- Motor shaft of a hollow robot joint: 3,000 rpm, 4.8 Nm peak.
- Positions in mm from the front bearing's rear face; plus is forward.
- Bearings 35 × 47 × 7: 0 to +7, and −35 to −28.
- Loose on the shaft in front: seal sleeve, bore 35, +7 to +29; gear cam, bore 35, +29 to +44, with a 2 × 2 × 6 key centred at +38; ring nut M35 × 1, +44 to +48, pulling 2 kN. All go on after the bearings, without pressing.
- A lip seal for a 32 mm shaft runs at +50.
- Magnet ring, bore 40: −23 to −5. A bonded ring, bore 35, fills −28 to −23 between it and the rear bearing.
- Brake disc, bore 34, near −41, slides on six 5 mm round lugs on a 37 mm circle.
- Encoder ring, bore 31.6: −63 to −57.5, adjustable by 0.8 each way.
- A 25 mm tube turns separately inside.
- 800 yearly.

The tube inside and the 35 mm bearings outside leave little wall. A 28 mm bore clears the tube by 1.5 mm all round. At the thread's relief groove, 33.5 mm across, the nut's 2 kN gives only 7.5 MPa. The motor's torque gives about 1 MPa at the keyway, so thin walls are safe.

The front seat is ground to 34.98 mm, so sleeve and cam slide on. It steps up to 35.01 mm only under the bearing. One 38.5 mm shoulder takes the whole clamped stack.

The shaft is turned from 42CrMo4, which takes the hard track that the lip seal needs at 5 m/s. The nose is induction hardened and ground, and starts with a 25° cone from 29 mm, so the lip isn't cut at assembly.

Six flutes, 1 mm deep, drive the brake disc and leave 2 mm of wall. The keyway is 1.2 mm deep for the same reason.

The model, in build123d:

```python
"""Large rotor shaft. +z is forward; the front bearing's rear face, the brief's zero, lies at z = -47."""

import math
from dataclasses import dataclass
from build123d import *

SLIP = 0.04
BOND = 0.06
JOURNAL_FIT = 0.01
CLOSE, GROUND_PLAY = 0.03, 0.02  # sliding seats: turned, for the floating bearing and the encoder rings; ground, for cam, seal sleeve and tube bearing
EDGE, LEAD_IN = 0.3, 0.6
SUNK_DEPTH = 0.4
OUTPUT_FACE = 2
BAND_T = 2
BEARING_W = 7
NOSE_END = 8.5
NOSE_ROOT = 1.5
SEAL_RAMP, SLEEVE_WALL = 25, 2.5  # angle of the cones that lead into the lip seals (DIN 3760)
THREAD_END, RELIEF_W, RELIEF_DEPTH = -3.5, 2, 0.75
CAM_HUB = 4
CAM_KEY = 2
CAM_KEY_L = 6
CAM_KEY_Z = -9
KEYWAY_SHAFT = 1.2
PLATE_T = 9
PILOT_H = 1.5
CUP_PILOT = 3
STACK_ROOM = 0.8
FLUTE_D = 5
FLUTE_DEPTH = 1
FLUTE_ANGLES = range(0, 360, 60)
SHAFT_TAIL, TUBE_TAIL, READER_BACK = 5.5, 11, 13.5  # behind the brake: ends of rotor shaft and cable tube, and the reader
RING_FLOAT = 0.8
CUP_FLOOR = 5
BOARD_T = 1.6
BOARD_POST = 5


@dataclass(frozen=True, eq=False)
class Module:
    """One size of hollow joint module."""
    name: str
    skin: float  # the link's diameter at the joint
    frame: int  # strain wave gear: size, ratio, outside, length, depth of the outer ring's face
    ratio: int
    gear: float
    gear_l: float
    ring_face: float
    mount_pcd: float  # screw circle of the outer ring; long screws into the link, short ones into the housing
    mount_m: int
    mount_l: tuple
    spline: float  # circular spline: outside, screw circle, count, thread, length, height of the heads' seat
    out_pcd: float
    out_n: int
    out_m: int
    out_l: int
    out_seat: float
    cup: float  # pitch diameter of the flexspline, and width of the wave generator
    cam_w: float
    hub: float  # output hub and its pocket
    pocket: float
    socket: float  # bore of the next link on the output flange, and its radial screws
    radial_m: int
    radial_l: int
    axial: tuple  # tapped holes in the hub's face: circle, count, thread
    flange_t: float  # motor housing
    wall_t: float
    pilot: float
    boss: float
    barrel: float
    plate_pcd: float
    plate_m: int
    ledge: float  # bore of the link behind the module's seat
    watts: int  # frameless motor
    stator: float
    air_gap: float
    stack: float
    end_turn: float
    bore: float  # rotor shaft, from the inside and from the front
    nose: float
    ramp: float  # how far under a seal's track its lead-in starts, on the diameter
    journal: float
    rotor_seat: float
    brake_seat: float
    bearing: float
    seals: tuple  # outside of the lip seals on nose and sleeve
    tube: tuple  # cable tube: outside, wall
    tube_bearing: tuple  # number, bore, outside
    brake: tuple  # outside, length, screw circle, holding torque
    brake_screw_l: int
    shell: float  # outside of the encoder cup
    board: tuple  # outside, hole, screw circle
    pad: tuple  # thermal pad under the bridge: radius of its middle, length, width
    sockets: float  # circle of the board's sockets
    lanes: dict  # where each lead of the harness lies in the tube
    pair: float  # diameter of the motor rail's pair
    motor_lead: float
    rated: int
    peak: int
    speed: int
    grams: dict

    brim = property(lambda s: OUTPUT_FACE - s.gear_l)
    seat = property(lambda s: s.brim - s.flange_t)
    wall = property(lambda s: s.brim - s.wall_t)
    stack_front = property(lambda s: s.wall - 1 - s.end_turn)
    stack_rear = property(lambda s: s.stack_front - s.stack)
    barrel_end = property(lambda s: s.stack_rear - s.end_turn - 2.5)
    plate_front = property(lambda s: s.barrel_end + PILOT_H)
    plate_rear = property(lambda s: s.barrel_end - PLATE_T)
    brake_rear = property(lambda s: s.plate_rear - s.brake[1])
    shaft_end = property(lambda s: s.brake_rear - SHAFT_TAIL)
    tube_end = property(lambda s: s.brake_rear - TUBE_TAIL)
    reader = property(lambda s: s.brake_rear - READER_BACK)
    cup_bore = property(lambda s: s.brake[0] + 1)
    cup_front = property(lambda s: s.plate_rear + CUP_PILOT)
    cup_floor = property(lambda s: s.reader - BOARD_T)
    cup_rear = property(lambda s: s.cup_floor - CUP_FLOOR)
    board_front = property(lambda s: s.cup_rear - BOARD_POST)
    board_rear = property(lambda s: s.board_front - BOARD_T)
    play = property(lambda s: 0.1 if s.gear > 100 else SLIP)  # of the module in its link
    gear_float = property(lambda s: s.play + 0.02)  # of the gear on its pilot, where it finds the cam's axis
    socket_play = property(lambda s: 0.06 if s.gear > 100 else SLIP)  # of the output flange in the next
    sleeve = property(lambda s: s.journal + 2 * SLEEVE_WALL)
    ramp_l = property(lambda s: round(s.ramp / 2 / math.tan(math.radians(SEAL_RAMP)), 1))
    cam_rear = property(lambda s: -s.cam_w - CAM_HUB)
    lip_front = property(lambda s: s.stack_rear - STACK_ROOM)
    tube_bore = property(lambda s: s.tube[0] - 2 * s.tube[1])
    flute_pcd = property(lambda s: s.brake_seat - 2 * FLUTE_DEPTH + FLUTE_D)
    encoder_seat = property(lambda s: s.brake_seat - 2 * FLUTE_DEPTH - 0.4)
    band_seat = property(lambda s: s.skin - 2 * BAND_T)
    radial_seat = property(lambda s: s.band_seat / 2 - SUNK_DEPTH)
    out_angles = property(lambda s: [360 / s.out_n * (k + 0.5) for k in range(s.out_n)])
    axial_angles = property(lambda s: [360 / s.axial[1] * k for k in range(s.axial[1])])
    hub_dowel = property(lambda s: s.hub - 9)


WIDE_LANES = {"power": (-0.5, -3.5), "bus": (3.4, 0), "aux": (-1.5, 2)}
LARGE = Module("Large", skin=156, frame=32, ratio=121, gear=142, gear_l=44, ring_face=-14, mount_pcd=132, mount_m=5, mount_l=(45, 35),
               spline=110, out_pcd=100, out_n=12, out_m=5, out_l=40, out_seat=15, cup=81, cam_w=14,
               hub=120, pocket=64, socket=144, radial_m=5, radial_l=12, axial=(76, 12, 6),
               flange_t=8, wall_t=5, pilot=114, boss=58, barrel=102, plate_pcd=94, plate_m=4, ledge=120,
               watts=500, stator=85, air_gap=54, stack=16, end_turn=5,
               bore=28, nose=32, ramp=3, journal=35, rotor_seat=40, brake_seat=34, bearing=47, seals=(42, 47),
               tube=(25, 1.5), tube_bearing=(6705, 25, 32), brake=(76, 19, 66, 3.2), brake_screw_l=25, shell=82,
               board=(84, 24, 66), pad=(29, 20, 18), sockets=58, lanes=WIDE_LANES, pair=5, motor_lead=4, rated=121, peak=432, speed=150,
               grams=dict(flexspline=190, outer=1120, inner=720, spline=470, cam=380, core=330, winding=170, rotor=110, brake=400, disc=30))


def polar(diameter, angles):
    return [(diameter / 2 * math.cos(math.radians(a)), diameter / 2 * math.sin(math.radians(a))) for a in angles]


def on_circle(diameter, angles, z, down=False):
    """Places on a circle at height z, looking up, or down."""
    return [Pos(x, y, z) * Rot(180 * down, 0, 0) for x, y in polar(diameter, angles)]


def corners(profile):
    """The points of a turned profile of (diameter, z) or (diameter, z, chamfer), as (radius, z)."""
    points, out = [Vector(p[0] / 2, p[1]) for p in profile], []
    for k, (p, given) in enumerate(zip(points, profile)):
        out += [p + (q - p).normalized() * given[2] for q in (points[k - 1], points[(k + 1) % len(points)])] if given[2:] else [p]
    return [(p.X, p.Y) for p in out]


def half_section(profile, place=Pos()):
    return place * Plane.XZ.location * Face(Wire.make_polygon(corners(profile)))


def turn(profile, place=Pos(), mode=Mode.ADD):
    revolve(half_section(profile, place), Axis(place), mode=mode)


def ring_profile(outside, inside, z0, z1, edge=0):
    return [(d, z, edge) if edge else (d, z) for d, z in ((inside, z1), (outside, z1), (outside, z0), (inside, z0))]


def holes(places, diameter, depth):
    """Holes that go down from each place."""
    with Locations(*places):
        Cylinder(diameter / 2, depth, align=(Align.CENTER, Align.CENTER, Align.MAX), mode=Mode.SUBTRACT)


def rotor_front(s):
    return s.stack_front + 1


def rotor_rear(s):
    return s.stack_rear - 1


def ground_seats(s):
    """Of the rotor shaft, as (diameter, front, rear): the nose seal's track, the seat of cam and sleeve, and both journals."""
    journal, step = s.journal + JOURNAL_FIT, s.wall + BEARING_W - 0.5
    return [(s.nose, NOSE_END, NOSE_ROOT), (s.journal - GROUND_PLAY, THREAD_END - RELIEF_W, step), (journal, step, s.wall),
            (journal, rotor_rear(s) + 0.5, s.plate_front - BEARING_W)]


def rotor_shaft_profile(s, stock=0):
    nose, seat, journal, _ = (seat[0] + stock for seat in ground_seats(s))
    collar, rear_bearing, step, tail = s.rotor_seat + 3, s.plate_front - BEARING_W, ground_seats(s)[1][2], s.brake_rear + RING_FLOAT
    return [(s.bore, NOSE_END, 0.15), (s.nose - s.ramp, NOSE_END), (nose, NOSE_END - s.ramp_l * (1 + stock / s.ramp)), (nose, NOSE_ROOT),
            (s.journal, NOSE_ROOT, LEAD_IN), (s.journal, THREAD_END), (seat, THREAD_END - 0.5), (seat, step), (journal, step - 0.1), (journal, s.wall),
            (s.journal + 3.5, s.wall), (s.journal + 3.5, s.wall - 1), (collar, s.wall - 1, EDGE),
            (collar, rotor_front(s)), (s.rotor_seat - BOND, rotor_front(s)), (s.rotor_seat - BOND, rotor_rear(s) + 0.5, EDGE), (journal, rotor_rear(s) + 0.5),
            (journal, rear_bearing), (s.brake_seat - SLIP, rear_bearing - 0.8), (s.brake_seat - SLIP, tail, EDGE),
            (s.encoder_seat - CLOSE, tail), (s.encoder_seat - CLOSE, s.shaft_end, EDGE), (s.bore, s.shaft_end, EDGE)]


def flute_end(s):
    return s.plate_rear - 1


def keyway_floor(s):
    return Plane((s.journal / 2 - KEYWAY_SHAFT, 0, CAM_KEY_Z), x_dir=(0, 0, 1), z_dir=(1, 0, 0))


s = LARGE

with BuildPart() as shaft:
    turn(rotor_shaft_profile(s))
    turn(ring_profile(s.journal + 1, s.journal - 2 * RELIEF_DEPTH, THREAD_END - RELIEF_W, THREAD_END), mode=Mode.SUBTRACT)
    with BuildSketch(keyway_floor(s)):
        SlotOverall(CAM_KEY_L, CAM_KEY)
    extrude(amount=CAM_KEY, mode=Mode.SUBTRACT)
    holes(on_circle(s.flute_pcd, FLUTE_ANGLES, flute_end(s)), FLUTE_D, flute_end(s) - s.brake_rear)  # the brake disc slides in six flutes

result = shaft.part
```
